A motor housing swings between the two sides of a fork. This part is one side. Lengths run from the swing axis, and widths from the fork's middle plane.

- It holds a ball bearing, 16 mm across and 5 mm wide, that lies from 29 to 34 mm out. The bearing must sit without play and come out again.
- The housing's flat side is 24 mm out and must never be touched.
- Behind the axis, from 30 to 40 mm, lies the end of a crossbar 20 mm high. Its end face is 28 mm out and has two M3 threads, 35 mm behind the axis and 5.25 mm above and below the centre line. The joint must not turn.
- The next fork's middle is 90 mm away, so stay within 40 mm of this one's.
- The bearing takes up to 65 N, in any direction across its axis.

Make 360 a year, for indoor use.

A plain bar of 6061-T6, 56 x 20 x 7 mm, is enough. Its outer face lies 34 mm out, flush with the bearing, and its inner face at 27 mm, which leaves 3 mm to the housing.

The 16 mm bore leaves 2 mm of metal above and below. A press fit would make the bearing hard to remove, so the bore is slit from the tip. An M3 screw across the 1 mm slit draws it shut. The screw sits 12 mm ahead of the axis, halfway between the bore's edge and the tip. Its 5.6 mm head fits in the 7 mm edge.

A rebate 1 mm deep takes the crossbar's end. Its step bears on the bar and, with two countersunk M3 screws, stops the cheek turning.

The thinnest metal, beside the bore, is the weak spot. If one such strip took all 65 N on a lever of 8 mm, it would see 65 × 8 / (7 × 2² / 6) = 111 MPa, against about 275 MPa yield. Milling takes three simple set-ups.

The part in CadQuery (millimetres):

```python
"""Cheek. Its outer face lies on z = 0. A screw across the slit at its tip draws it shut on the trunnion bearing."""

import cadquery as cq

SIDES = (-1, 1)
CLEAR = {3: 3.4, 4: 4.5, 5: 5.5, 6: 6.6, 8: 9}  # ISO 273 medium
CSK_M3 = 5.6
LEAD_IN = 0.3
BEARING_D = 16
FORK_H = 20
FORK_BACK = 40
FORK_TIP = 16
CHEEK_T, CHEEK_REBATE, CHEEK_SLIT, CHEEK_SCREW_Z, PINCH_AT = 7, 1, 1, 5.25, 12
BRIDGE_T = 10
BRIDGE_X = BRIDGE_T / 2 - FORK_BACK

slit = cq.Workplane("XY").center(FORK_TIP / 2, 0).rect(FORK_TIP, CHEEK_SLIT).extrude(-CHEEK_T)
rebate = (
    cq.Workplane("XY", origin=(BRIDGE_X, 0, -CHEEK_T))
    .rect(BRIDGE_T, FORK_H)
    .extrude(CHEEK_REBATE)
)

cheek = (
    cq.Workplane("XY")
    .pushPoints([((FORK_TIP - FORK_BACK) / 2, 0)])
    .rect(FORK_BACK + FORK_TIP, FORK_H)
    .extrude(-CHEEK_T)
    .cut(slit)
    .pushPoints([(0, 0)])
    .cskHole(BEARING_D, BEARING_D + 2 * LEAD_IN, 90)
    .cut(rebate)  # locates the bridge
    .pushPoints([(BRIDGE_X, s * CHEEK_SCREW_Z) for s in SIDES])
    .cskHole(CLEAR[3], CSK_M3, 90)
    .copyWorkplane(cq.Workplane("ZX", origin=(0, FORK_H / 2, 0)))
    .pushPoints([(-CHEEK_T / 2, PINCH_AT)])
    .hole(3)  # M3
    .pushPoints([(-CHEEK_T / 2, PINCH_AT)])
    .cskHole(CLEAR[3], CSK_M3, 90, depth=FORK_H / 2)
)

result = cheek
```
